A conveyor beam of hollow section, 60 wide, 100 high and 5 in the wall, ends in an upright plate that carries the drive shaft's bearing. That plate is 12 thick, butts on the beam's open end and lies flush with one side. Only 5 of its 12 mm therefore meet steel. Give the rest something to bear on.

Datum is the underside of the beam's top wall. The inside is 50 wide, with 5 mm radii in its corners. The returning chain passes through the same opening, with its highest point 66 below the datum, and must not be touched.

The shaft lies 60 beyond the beam's end. The chain pulls it toward the beam with up to 2.3 kN. The bearing sits on the plate's outer face and takes this pull 24 outside the plate's middle, so the plate is also bent sideways, its inner edge away from the beam. At the middle beam the motor's chain adds about 7 kN, toward the beam and down. A pallet adds up to 3.3 kN downward. Three beams per car: 60 a year.

A bulkhead in the beam's mouth, flush with its end, puts steel behind the 7 mm of bearing plate that would otherwise hang over the opening. The plate can then be welded to it as well as to the wall, so the sideways bending isn't left to a 5 mm edge.

It is laser-cut from 12 mm S235, the same thickness as the plate it backs. The width is 48, which leaves 2 mm in an opening of exactly 50 mm. A play of 0.5 mm would be too little: cold-formed tube may be 0.6 narrower and each wall 0.5 thicker, which makes the opening 48.4, or 1.1 less than a bulkhead of 49.5. At 48 it still goes in, with 0.4 to spare, once the tube's inner weld bead has been ground off where it sits. It is pushed against the wall on the bearing plate's side, so the play falls on the other, where the weld must fill it: 2 mm as a rule, and 3.6 in the widest tube with the thinnest walls.

From the top wall it reaches down 59, and the chain passes 7 below. The two upper corners are cut off by 6 mm at 45 degrees, because square ones would foul the tube's 5 mm inside radii. The lower corners meet straight walls and stay square. There are no holes.

CAD program (build123d, mm):

```python
"""Beam end. Its origin lies under the beam's top wall."""

from build123d import *

PLATE = 12  # heavy plates
TUBE_WALL = 5
BEAM_W = 60
BEAM_END_H, BEAM_END_PLAY = 59, 2  # a bulkhead in the beam's mouth backs the head plate; the return run passes under it; the play lets it into the narrowest tube, with the weld bead ground off

with BuildPart() as plate:
    with BuildSketch() as outline:
        Rectangle(BEAM_W - 2 * TUBE_WALL - BEAM_END_PLAY, BEAM_END_H, align=(Align.CENTER, Align.MAX))
        chamfer(outline.vertices().group_by(Axis.Y)[-1], TUBE_WALL + 1)  # clears the tube's inside corners
    extrude(amount=PLATE / 2, both=True)

result = plate.part
```
